Four of these stand between the chassis plate and the middle deck of a serving robot, and hold the decks 104 mm apart, face to face. From below, an M8 x 16 screw comes through the 4 mm chassis. From above, an M8 stud 14 mm long comes through the 3 mm deck. With someone leaning on the robot's rack, one pillar is pressed with up to 550 N or pulled with 250 N, and takes about 25 N sideways. There are 20 mm of free room round its axis. The fitter must be able to hold it against turning while the stud goes in. The place is dry and indoors; 1600 are needed a year.

Hexagon bar gives the spanner its flats for nothing, so the only work is to saw the bar, face both ends to 104 mm and tap them. That suits a lathe, and free-cutting steel makes the tapping quick. Zinc keeps rust off.

With 14 mm across the flats, 3 mm of wall remain outside the M8 thread. The section there is about 120 mm², so 550 N gives 5 MPa. If the 25 N acts over the full length it adds 2.6 N m, or about 10 MPa. Strength would allow less, but a thinner bar would leave little steel round the thread.

Each thread is 16 mm deep. The screw engages 12 mm and the stud 11, so neither reaches the bottom before its joint is tight. Both ends are alike, so the pillar cannot be fitted upside down.

The model, in CadQuery:

```python
"""Lower pillar."""

import math

import cadquery as cq

PITCH = {3: 0.5, 4: 0.7, 5: 0.8, 6: 1, 8: 1.25}
CHASSIS_Z = 100
CHASSIS_T = 4
CHASSIS_TOP = CHASSIS_Z + CHASSIS_T
MIDDLE_Z = 208
PILLAR_AF, PILLAR_TAP = 14, 16


def tapped(d, depth):
    """A blind tapped hole under a face: the thread, the drill's further way and its point."""
    core, drilled_to = (d - PITCH[d]) / 2, depth + 4 * PITCH[d]
    return (
        cq.Workplane("XZ")
        .polyline([(0, 0), (d / 2, 0), (d / 2, -depth), (core, -depth), (core, -drilled_to), (0, -drilled_to - 0.6 * core)])
        .close()
        .revolve(360, (0, 0, 0), (0, 1, 0))
    )


length = MIDDLE_Z - CHASSIS_TOP
hole = tapped(8, PILLAR_TAP)

result = (
    cq.Workplane("XY")
    .polygon(6, PILLAR_AF / math.cos(math.pi / 6))
    .extrude(length)
    .cut(hole.translate((0, 0, length)))
    .cut(hole.rotate((0, 0, 0), (1, 0, 0), 180))
)
```
